Please design the floor of a soldering robot's head. The origin is the vertical spindle's axis, level with the head's underside; x right, y rearward.

A 10 mm back plate stands with its front face at y 101, x −56 to 86, and can be drilled for screws from behind. A front bar, x 18 to 86, y −47 to −39, ends at z 9 with M3 threads at x 34 and 72. The sheet cover wraps underneath with its inner face at z 1 and needs four M3 threads at x −50 and 80, y −20 and 70.

The 22 mm spindle passes through, turning and moving vertically. A slide above stops on a 20 mm rubber pad at (15, 84), and its drive can press there with 250 N. Dealers must grease two guides at x −39 and 69, y 91, and a screw at (15, 59), from below and without dismantling.

Quantity: 200 a year.

The cover's inner face at z 1 and the bar's foot at z 9 leave 8 mm, and the plate fills it. It is milled from 6061-T6 and measures 142 × 148 mm.

Its rear edge butts against the back plate and takes three M3 screws, in threads 8 mm deep. The rubber pad sits only 17 mm in front of that joint, so the drive's 250 N makes about 4 N m there. The front bar holds the other end, with its screw heads sunk into the underside.

The spindle gets a 25 mm hole, 1.5 mm clear all round. The cover's four M3 threads go through the full 8 mm, so they stand repeated removal.

Three 8 mm holes let a grease gun's needle in: one under each guide and one beside the screw. The top around the pad's place stays flat, and the pad is glued on.

CAD program (FreeCAD, mm):

```python
"""Head bottom plate."""

import FreeCAD as App
import Part
from FreeCAD import Vector

PITCH = {2: 0.4, 2.5: 0.45, 3: 0.5, 4: 0.7, 5: 0.8, 6: 1, 8: 1.25, 10: 1.5}          # ISO 261
CLEAR = {2: 2.4, 2.5: 2.9, 3: 3.4, 4: 4.5, 5: 5.5, 6: 6.6, 8: 9}                       # ISO 273
CAP_HEAD = {2: 3.8, 2.5: 4.5, 3: 5.5, 4: 7, 5: 8.5, 6: 10, 8: 13}                      # ISO 4762


def grid(us, vs):
    return [(u, v) for u in us for v in vs]


def both(half, middle=0):
    return (middle - half, middle + half)


def hole(shape, places, way, d, depth):
    """Drills from each place in the direction way."""
    for place in places:
        shape = shape.cut(Part.makeCylinder(d / 2, depth, place, way))
    return shape


def tapped(shape, places, way, m, depth):
    """A blind thread, with its tap drill three pitches deeper."""
    shape = hole(shape, places, way, m, depth)
    return hole(shape, places, way, round(m - PITCH[m], 2), depth + 3 * PITCH[m])


def counterbored(shape, places, way, m, depth):
    shape = hole(shape, places, way, CLEAR[m], depth)
    return hole(shape, places, way, CAP_HEAD[m] + 1, m + 0.5)


KEY_HOLE = 8                                           # for the grease gun's needle
HEAD_WIDE = 152
HEAD_MID = 15
HEAD_FRONT = -48
COVER, LINK_THICK = 1, 4
PLATE_WIDE = HEAD_WIDE - 2 * (COVER + LINK_THICK)
PLATE_X = both(PLATE_WIDE / 2, HEAD_MID)
BACK = (101, 111)
FLOOR = (COVER, 9)
BAR_Y = (HEAD_FRONT + COVER, -39)
FLOOR_SCREWS = grid((-20, 15, 50), [sum(FLOOR) / 2])
BAR_SCREWS = grid((34, 72), [sum(BAR_Y) / 2])
COVER_SCREWS = grid(both(65, HEAD_MID), (-20, 70))
Z_RAIL_X = both(54, HEAD_MID)
SCREW_AT = (HEAD_MID, 59)
SHAFT_D = 22

UP = Vector(0, 0, 1)
FORWARD = Vector(0, -1, 0)

thick = FLOOR[1] - FLOOR[0]
plate = Part.makeBox(PLATE_WIDE, BACK[0] - BAR_Y[0], thick, Vector(PLATE_X[0], BAR_Y[0], FLOOR[0]))
plate = plate.makeFillet(1, [e for e in plate.Edges if abs(e.BoundBox.ZLength - thick) < 0.01])
plate = hole(plate, [Vector(0, 0, FLOOR[0])], UP, SHAFT_D + 3, thick)
plate = counterbored(plate, [Vector(x, y, FLOOR[0]) for x, y in BAR_SCREWS], UP, 3, thick)
plate = hole(plate, [Vector(x, y, FLOOR[0]) for x, y in COVER_SCREWS], UP, 3, thick)
key_holes = grid(Z_RAIL_X, [BACK[0] - 10]) + [(SCREW_AT[0], SCREW_AT[1] - 8)]
plate = hole(plate, [Vector(x, y, FLOOR[0]) for x, y in key_holes], UP, KEY_HOLE, thick)      # to grease rails and screw
plate = tapped(plate, [Vector(x, BACK[0], z + 1) for x, z in FLOOR_SCREWS], FORWARD, 3, 8)

result = plate
Part.show(result)
```
